- Joins a vehicle's sensor column to the wider head on top of it.
- Below: a rectangular steel column, 165 mm wide and 140 deep, 3 mm wall.
- Above: a steel box, 180 x 180 mm outside, 3 mm wall, with 6 mm outside corners. Both are flush at the rear and centred sideways.
- Cables for a lidar and two lamps climb from the column into the head. Their plugs are up to 20 mm across, and a hand should be able to help them through from the head's rear opening.
- Load: about 9 kg of head and lidar, braked at up to 0.3 g.
- It is seen from below at eye level.
- One per vehicle, 300 a year.

Nine kilograms hardly load this plate. What matters is a clean joint between two thin boxes of different depth.

It is a flat S235 plate, laser cut to the head's own outline of 180 x 180 mm with 6 mm corners, so its edge carries on the head's walls. The column's walls meet it from below, 7.5 mm in at the sides and 40 mm back from the front. At 4 mm it is a little thicker than the walls, which helps it stay flat while both are welded to it.

One 90 mm hole lets plugs and fingertips through. It lies 20 mm behind the head's centre, which is the column's centre, and leaves a closed ring of plate inside the column's walls. Tumbling removes the burr that would otherwise rub on the cables.

CAD program (FreeCAD, mm):

```python
"""Head floor."""

import FreeCAD as App
import Part
from FreeCAD import Vector

COLUMN_Y = (-55, 85)
COLUMN_T = 3
HEAD_W = 180
HEAD_FRONT = -95
FLOOR_T = 4
HEAD_Y = (HEAD_FRONT + COLUMN_Y[1]) / 2


def head_outline():
    box = Part.makeBox(HEAD_W, COLUMN_Y[1] - HEAD_FRONT, FLOOR_T, Vector(-HEAD_W / 2, HEAD_FRONT - HEAD_Y, 0))
    corners = [e for e in box.Edges if e.BoundBox.ZLength > FLOOR_T / 2]
    return box.makeFillet(2 * COLUMN_T, corners)


p = head_outline()
p = p.cut(Part.makeCylinder(90 / 2, FLOOR_T + 2, Vector(0, 20, -1)))

result = p
Part.show(result)
```
